- Turns with a robot's forearm and leads its wires back through a greased gear room.
- Datum: the hub face that it is screwed to, with three M4 threads on a 42 circle; distances count rearward.
- Hub bore: 30, down to 11.4, opened to 33.2 over the first 2.8 for an O-ring.
- Gears and drive shaft round it: narrowest bore 33, up to 3,420 rpm, no contact.
- Fixed lip seal for a 30 shaft at 100 to 107; the tube turns in it at up to 68 rpm.
- Fixed plastic guide, 23 across, reaches into the tube's far end as far as 90. It has a groove for the tube's rim that ends at 114.
- Wires: a sleeved bundle of 19.6 that spreads out ahead of the hub.
- Pushed in from the hub's side. 400 a year.

Seal and guide settle the diameters: 29.96 outside and 24 inside, which leaves the guide 0.5 all round and a wall of 3. The outside clears the turning gear by 1.5.

A lip runs on it, so I use C45, harden the seal's track by induction and grind the outside. The piece is turned from bar with its flange, 52 across and 4 thick: the M4 heads sit fully on it, with 2.75 of metal outside their holes.

Under the flange the tube is 113 long. It passes the seal by 6 and ends 1 short of the bottom of the guide's groove, so the wires bend over the still guide and never touch a turning rim. The last 4 mm taper to 27.3, to open O-ring and lip as the tube goes in. At the flange the bore flares from 24 to 29, where the wires spread.

The part in CadQuery (millimetres):

```python
"""Roll tube. z = 0 is its tapered rear end and z points forward; the hub face, the brief's datum, lies at z = 113."""

import cadquery as cq

LEAD = 0.5  # lead-in chamfer of seats and spigots
PLAY = 0.04  # taken off a spigot that slips into an H7 seat
CLEARANCE = 4.5  # M4, ISO 273, medium

ROLL_TUBE_D = 30
ROLL_TUBE_L = 113  # under its flange

spigot_r = (ROLL_TUBE_D - PLAY) / 2
rear_r = 27.3 / 2
flange_r = 52 / 2
bore_r = 24 / 2
mouth_r = 29 / 2
top = ROLL_TUBE_L + 4

# (radius, z): up the outside, then down the bore
profile = [
    (rear_r - LEAD, 0),
    (rear_r, LEAD),
    (spigot_r, 4),
    (spigot_r, ROLL_TUBE_L),
    (flange_r - LEAD, ROLL_TUBE_L),
    (flange_r, ROLL_TUBE_L + LEAD),
    (flange_r, top - LEAD),
    (flange_r - LEAD, top),
    (mouth_r + LEAD, top),
    (mouth_r, top - LEAD),
    (bore_r, ROLL_TUBE_L),
    (bore_r, LEAD),
    (bore_r + LEAD, 0),
]

tube = cq.Workplane("XZ").polyline(profile).close().revolve(360, (0, 0, 0), (0, 1, 0))

result = (
    tube.faces(">Z")
    .workplane(origin=(0, 0, top))
    .polarArray(42 / 2, 0, 360, 3)
    .hole(CLEARANCE)
)
```
